Inside a small air-driven wrist, one piece is both piston and rack. It turns a gripper through 90°.

- Bore: 16 mm, hard anodised aluminium, 66 mm between two flat end caps. The caps are the stops.
- Pinion: module 1, 18 teeth, 20° pressure angle, 12 mm face. Its axis crosses the bore's line at right angles, 14 mm away, at mid-length. With the piston on the first cap, a pinion tooth points straight at the bore; with it on the second, a gap does.
- The pinion's opening in the bore reaches 10.4 mm to each side of mid-length. No seal may cross it.
- Seals: O-rings, 13 × 1.5 mm.
- Air at 5 to 6 bar, sometimes damp, on either end.
- At least 0.5 N m at the pinion, with about 30 N of seal drag.
- 400 a year.

A quarter turn of an 18 mm pitch circle is 14.1 mm, so the piston is 66 − 14.1 = 51.9 mm long and the caps set both ends of the turn. At 5 bar it pushes with 100.5 N. Less drag, 70.5 N at 9 mm gives 0.63 N m.

Damp air would rust plain steel, and the loose rust would wear the seals, so I turn it from stainless 303, to 15.94 mm.

Each seal groove starts 3 mm from an end and is 2 mm wide. At full travel its inner edge stays 3.5 mm short of the opening. The root of 13.3 mm squeezes the O-ring by 10%, enough to seal with little drag.

A flat, 34 mm long, is milled on one side, and the teeth are cut there. Their pitch line lies 5 mm off the axis, where the round bar is still 12.4 mm wide, a little more than the pinion's face.

To take the pinion's tooth at the first cap, one gap lies 33 mm from that end, which puts the row of teeth 0.8 mm off the middle. Put in end for end, the piston would mesh half a tooth out and leave the gripper 10° off at both stops, and without a mark its ends would look alike. So the end at the first cap has a drilled spot in the middle of its face, 3 mm wide and 1 mm deep; the other end stays plain.

The model, in FreeCAD:

```python
"""Rack piston, along z from its end at the first cap; the teeth face -x."""

import math
import FreeCAD as App
import Part
from FreeCAD import Vector

BOTH = (-1, 1)
LEAD_IN = 0.5
WRIST_BOX = ((-20, 26), (-33, 33), (-19, 19))
MODULE = 1
TEETH = 18
BACKLASH = 0.08
PRESSURE_ANGLE = 20
RACK_D, RACK_LINE, RACK_FLAT, RACK_GROOVE = 16, 5, 34, (13.3, 2, 3)  # groove: root, width, from the end
RACK_MARK = (3, 1)  # spot that tells the end at the first cap: width, depth
RACK_STROKE = math.pi * MODULE * TEETH / 4
RACK_LENGTH = 2 * WRIST_BOX[1][1] - RACK_STROKE
RACK_GAPS = [WRIST_BOX[1][1] + k * math.pi * MODULE for k in range(-7, 3)]
RACK_GROOVES = [RACK_GROOVE[2], RACK_LENGTH - RACK_GROOVE[2] - RACK_GROOVE[1]]

slope, root, tip = math.tan(math.radians(PRESSURE_ANGLE)), RACK_LINE - 1.25 * MODULE, RACK_LINE + MODULE
half_gap = (math.pi * MODULE / 2 + BACKLASH) / 2

piston = Part.makeCylinder((RACK_D - 0.06) / 2, RACK_LENGTH)
piston = piston.makeChamfer(LEAD_IN, [e for e in piston.Edges if isinstance(e.Curve, Part.Circle)])

for z in RACK_GROOVES:
    ring = Part.makeCylinder(RACK_D, RACK_GROOVE[1], Vector(0, 0, z))
    ring = ring.cut(Part.makeCylinder(RACK_GROOVE[0] / 2, RACK_GROOVE[1], Vector(0, 0, z)))
    piston = piston.cut(ring)
piston = piston.cut(Part.makeCylinder(RACK_MARK[0] / 2, RACK_MARK[1]))

# The flat and the tooth gaps, as one profile across the piston
low, high = (RACK_LENGTH - RACK_FLAT) / 2, (RACK_LENGTH + RACK_FLAT) / 2
points = [Vector(-RACK_D, -RACK_D, low), Vector(-tip, -RACK_D, low)]
for z in RACK_GAPS:
    points += [
        Vector(-r, -RACK_D, z + s * (half_gap + (r - RACK_LINE) * slope))
        for s in BOTH
        for r in (root, tip)[::s]
    ]
points += [Vector(-tip, -RACK_D, high), Vector(-RACK_D, -RACK_D, high)]
teeth = Part.Face(Part.makePolygon(points + points[:1])).extrude(Vector(0, 2 * RACK_D, 0))

result = piston.cut(teeth)
Part.show(result)
```
